We need a bulkhead plate for the rear left of a pipe-dredging robot. It holds two hydraulic bulkhead unions and two electrical feed-throughs beside the suction pipe.

The pipe is steel, 88.9 mm outside, and its axis is the datum. Seen from in front of the digging end, looking to the rear, left (this plate's side) is negative and up is positive.
- M18 unions at (−64, +38) and (−106, +24). Their lock nuts are 27 mm across flats.
- M12 feed-throughs at (−112, −16) and (−72, −16), with 18 mm nuts.

A rubber belt runs below, its lugs 60 mm under the axis, and 20 mm stones ride on it. Stay within 138 mm of the axis sideways.

The umbilical hangs on its own rope, so the plate sees hose weight and spanner torque. It gets wet and dirty. We build 30 a year.

The pipe is the only neighbour that can carry this plate, so it is welded there. A flat 8 mm plate of S235, laser-cut, does the job without any fold, and the laser cuts every hole in the same pass.

The inner edge is coped to 89.3 mm, which leaves 0.2 mm round the pipe for a close fillet weld.

The lower edge lies 32 mm below the pipe's axis. That is 28 mm above the lugs, so a 20 mm stone passes with 8 mm to spare.

The holes are 18.5 and 12.5 mm, half a millimetre over their threads. The two unions stand 44 mm apart. Their nuts measure 31 mm over the corners, which leaves 13 mm between them for a spanner.

The outline slopes down from the inner union to the outer one and ends 126 mm from the axis. Tumbling breaks the edges before welding, and paint follows.

The part in CadQuery (millimetres):

```python
"""Left wing.

The sketch's y is the height above the floor, so the pipe's axis lies at (0, 312); the thickness runs along z, toward the digging end.
"""

import cadquery as cq

WHEEL_R, CARCASS_T, LUG_H = 97, 14, 15
AXLE_Z = WHEEL_R + CARCASS_T + LUG_H
OVER_BELT = 2 * AXLE_Z + 28  # what crosses the belt lets 20 mm stones pass on top of the lugs
PIPE_D = 88.9
SPINE_Z = 312
MEDIUM = (17, 9, 18, 22, 18, 22, 40, 12, 18)
WING_T, WING_ROOT, WING_EDGE = 8, 36, 20
PORTS = {"lift a": (-64, 350), "lift b": (-106, 336)}  # x, z
SOCKETS = {"camera": (-112, 296), "lamp": (-72, 296)}
SOCKET_D = 12

(inner, inner_z), (outer, outer_z) = PORTS["lift a"], PORTS["lift b"]
outline = [(-WING_ROOT, OVER_BELT, 0), (outer - WING_EDGE, OVER_BELT, 10), (outer - WING_EDGE, outer_z + WING_EDGE - 6, 15), (inner, inner_z + WING_EDGE, 15), (-WING_ROOT, inner_z + WING_EDGE - 6, 8)]

plate = cq.Workplane("XY").polyline([(x, y) for x, y, _ in outline]).close().extrude(WING_T)
for x, y, r in outline:
    if r:
        plate = plate.edges("|Z").edges(cq.selectors.NearestToPointSelector((x, y, WING_T / 2))).fillet(r)

# A bulkhead plate, coped to the suction pipe, with the holes of these lines' unions and further ones
pipe = cq.Workplane("XY").center(0, SPINE_Z).circle(PIPE_D / 2 + 0.2).extrude(WING_T)
unions = cq.Workplane("XY").pushPoints(list(PORTS.values())).circle((MEDIUM[2] + 0.5) / 2).extrude(WING_T)
sockets = cq.Workplane("XY").pushPoints(list(SOCKETS.values())).circle((SOCKET_D + 0.5) / 2).extrude(WING_T)

result = plate.cut(pipe).cut(unions).cut(sockets)
```
